The door closes a sheet-metal valve box on a hand-guided lifting tool. Every gram on that tool is lost to the payload. The door keeps knocks and grit off the valves and is opened for service.

Datum is the centre of the box's front rim, which is 190 mm wide and 250 high. The door stands 2 mm off the rim on a rubber bumper.

Seen from the front, two lift-off hinges sit on the left side, 78 mm above and below the centre. Their pins lie 1 mm in front of the rim. Each door leaf rests on a side face 96 mm from the centre and has an M4 thread 8 mm in front of the pin.

A bought quarter-turn lock with an M16 body goes 53 mm right of the centre, at mid-height. Its catch is a bracket on the inside of the box's right wall, 93.5 mm from the centre. It reaches 15.5 mm in front of the rim, into the door, and carries the bumper, which is 3 mm thick and meets the back of the door's front sheet.

Indoor workshop, wet hands. Annual quantity 150.

Weight decides the material. In 1.5 mm sheet this door weighs about 0.25 kg in 5052 aluminium and 0.72 in steel, so it is aluminium, powder-coated.

It is a shallow tray, laser-cut and folded on four sides, 192 mm wide, 250 high and 18 deep. The rim stiffens the thin sheet and gives the hinges a side face to sit on. The width puts that face 96 mm from the centre, 1 mm outside the box. The walls meet at the corners without welding.

Two 4.5 mm holes in the left wall, 11 mm behind the front, take the hinge screws from inside, so no heads show when the door is shut. The lock needs one round hole of 16.5 mm. The tray has no seal: the 2 mm gap keeps off knocks and most grit, but not a water jet.

The model, in OpenSCAD:

```openscad
/*
Valve box door.

The origin is the centre of its front face, 20 mm in front of the box's rim.
z points back toward the box, y up, and x to the left as seen from the front.
*/

$fn = 96;

CLEAR_4 = 4.5;
VALVE_BOX_SIZE = [190, 250, 102];
VALVE_BOX_HINGE_Y = 78;
SHEET_T = 1.5;
DOOR_D = 18;
DOOR_GAP = 2;
DOOR_LAP = 1;
HINGE_SCREW = 8;
LOCK_IN = 42;
LOCK_D = 16;
SIDES = [-1, 1];
eps = 0.01;

size = VALVE_BOX_SIZE;
hinge_y = VALVE_BOX_HINGE_Y;

width = size[0] + 2 * DOOR_LAP;
height = size[1];

// A rectangle from bottom to top with its two lower corners rounded.
module trough(across, bottom, top, radius) {
    hull() {
        for (side = SIDES)
            translate([side * (across / 2 - radius), bottom + radius])
                circle(radius);
        translate([-across / 2, top - 1])
            square([across, 1]);
    }
}

// The section of a folded sheet: radius is the inner one.
module folded(across, depth, t, radius) {
    difference() {
        trough(across, 0, depth, radius + t);
        trough(across - 2 * t, t, depth + 1, radius);
    }
}

// A folded sheet with its two walls, which run on past the bends to short of the ends.
module fold(across, along, depth, short) {
    bend = 2 * SHEET_T;
    linear_extrude(along - 2 * bend, center = true)
        folded(across, depth, SHEET_T, SHEET_T);
    linear_extrude(along - 2 * short, center = true)
        for (side = SIDES)
            translate([side > 0 ? across / 2 - SHEET_T : -across / 2, bend + 1])
                square([SHEET_T, depth - bend - 1]);
}

// A folded tray, open toward +z, whose side walls close the corners.
module tray(width, height, depth) {
    rotate([90, 0, 0])
        fold(width, height, depth, 0);
    rotate([90, 0, 90])
        fold(height, width, depth, SHEET_T + 0.2);
}

difference() {
    tray(width, height, DOOR_D);

    // hinge screws
    for (side = SIDES)
        translate([width / 2 - SHEET_T - eps, side * hinge_y, DOOR_D + DOOR_GAP / 2 - HINGE_SCREW])
            rotate([0, 90, 0])
                cylinder(d = CLEAR_4, h = SHEET_T + 2 * eps);

    // lock
    translate([LOCK_IN - size[0] / 2, 0, -eps])
        cylinder(d = LOCK_D + 0.5, h = SHEET_T + 2 * eps);
}
```
